- Job: the lever of a motorcycle paddock stand. Two side frames plug into its front ends.
- Datum: the plane of the two front mouths, with their axes level and 22 mm above the floor.
- Side frames: two parallel spigots, 440 mm apart, 27.2 mm across with their coating, enter 60 mm. A level M8 bolt crosses each, 20 mm behind the mouth. Curved clamp plates 38 mm long, made for a 32 mm outside diameter, must draw out the play.
- Tie bar: joins the legs 347 mm behind the mouths, where their centre lines are 196 mm apart.
- Feet: clip on 280 mm behind the mouths, 229 mm apart, each located by a 5 mm peg from below.
- Loads: 735 N straight down on the grip while it is raised 48 degrees, and 1.5 times that without yielding; parked, 410 N up at each foot and up to 156 Nm of twist at each mouth.
- The grip's middle must be at least 450 mm behind the mouths, with 20 mm for fingers below.
- Packs within 600 x 550 mm. Damp garages. 20,000 a year.

One continuous tube gives both legs and the grip without a butt weld in the hand's load path. I take S355, 32 x 2 mm, draw-bent. Just behind the spigots each leg sees 368 N x 292 mm = 107 Nm, or 81 MPa, and 121 MPa at 1.5 times. The parked twist puts 156 Nm / 30 mm = 5.2 kN on 16 mm² of wall at the bolt, 325 MPa, which is to be tested.

The mouths stay straight for 86 mm, so the spigots and clamps clear the first bend. The legs then turn in by 32.5 degrees, straighten at the neck and run into a half-circle of 98 mm radius. The loop climbs 5.5 degrees, which puts 26 mm under its rear end.

A slit 4 mm wide and 47 mm long on top of each mouth lets the clamps close the 28 mm bore on the spigot. The bolt holes are 8.1 mm, close to the bolt, to limit twist. Two 5.5 mm holes below take the feet's pegs. The tube is powder coated with mouths and bolt holes plugged.

The part in CadQuery (millimetres):

```python
"""Handle tube."""

import cadquery as cq
from math import cos, radians, sin, tan

TUBE_D = 32
TUBE_WALL = 2  # precision tube, EN 10305-3, with its inner seam bead cut flush
BEND_R = 64
HALF_TRACK = 220  # middle of the stand to each side frame
CRANK_AT = 115
CRANK_ANGLE = 32.5
LOOP_R = 98
LOOP_L = 115  # neck to the start of the grip
LOOP_RISE = 5.5
SLIT_W, SLIT_L = 4, 47
BOLT_AT = 20
BOLT_HOLE = 8.1  # jig-drilled in socket and spigot and kept free of powder, so that the joint has little twist
FOOT_AT = 31  # in front of the neck
PEG_HOLE = 5.5
NECK = cq.Vector(LOOP_R, -CRANK_AT - (HALF_TRACK - LOOP_R) / tan(radians(CRANK_ANGLE)), 0)
LOOP_WAY = cq.Vector(0, -cos(radians(LOOP_RISE)), sin(radians(LOOP_RISE)))
FOOT_SPOT = NECK + cq.Vector(sin(radians(CRANK_ANGLE)), cos(radians(CRANK_ANGLE)), 0) * FOOT_AT


def bend_ends(before, corner, after, radius):
    way_in = (corner - before).normalized()
    way_out = (after - corner).normalized()
    setback = radius * tan(way_in.getAngle(way_out) / 2)
    return [corner - way_in * setback, corner + way_out * setback]


def handle_path():
    start = cq.Vector(HALF_TRACK, 0, 0)
    crank = cq.Vector(HALF_TRACK, -CRANK_AT, 0)
    grip = NECK + LOOP_WAY * LOOP_L
    points = [
        start,
        *bend_ends(start, crank, NECK, LOOP_R),
        *bend_ends(crank, NECK, grip, BEND_R),
        grip,
    ]
    points += [cq.Vector(-p.x, p.y, p.z) for p in reversed(points)]

    # straights and bends take turns along the tube
    edges = []
    for i in range(len(points) - 1):
        if i % 2 == 0:
            edges.append(cq.Edge.makeLine(points[i], points[i + 1]))
        else:
            way = (points[i] - points[i - 1]).normalized()
            edges.append(cq.Edge.makeTangentArc(points[i], way, points[i + 1]))
    return cq.Wire.assembleEdges(edges)


tube = (
    cq.Workplane("XZ")
    .center(HALF_TRACK, 0)
    .circle(TUBE_D / 2)
    .circle(TUBE_D / 2 - TUBE_WALL)
    .sweep(handle_path(), transition="transformed")
)

bolt_holes = (
    cq.Workplane("YZ")
    .center(-BOLT_AT, 0)
    .circle(BOLT_HOLE / 2)
    .extrude(HALF_TRACK + TUBE_D, both=True)
)
slits = (
    cq.Workplane("XY")
    .pushPoints([(-HALF_TRACK, 0), (HALF_TRACK, 0)])
    .slot2D(2 * SLIT_L, SLIT_W, 90)
    .extrude(TUBE_D)
)
peg_holes = (
    cq.Workplane("XY")
    .pushPoints([(FOOT_SPOT.x, FOOT_SPOT.y), (-FOOT_SPOT.x, FOOT_SPOT.y)])
    .circle(PEG_HOLE / 2)
    .extrude(-TUBE_D)
)

result = tube.cut(bolt_holes).cut(slits).cut(peg_holes)
```
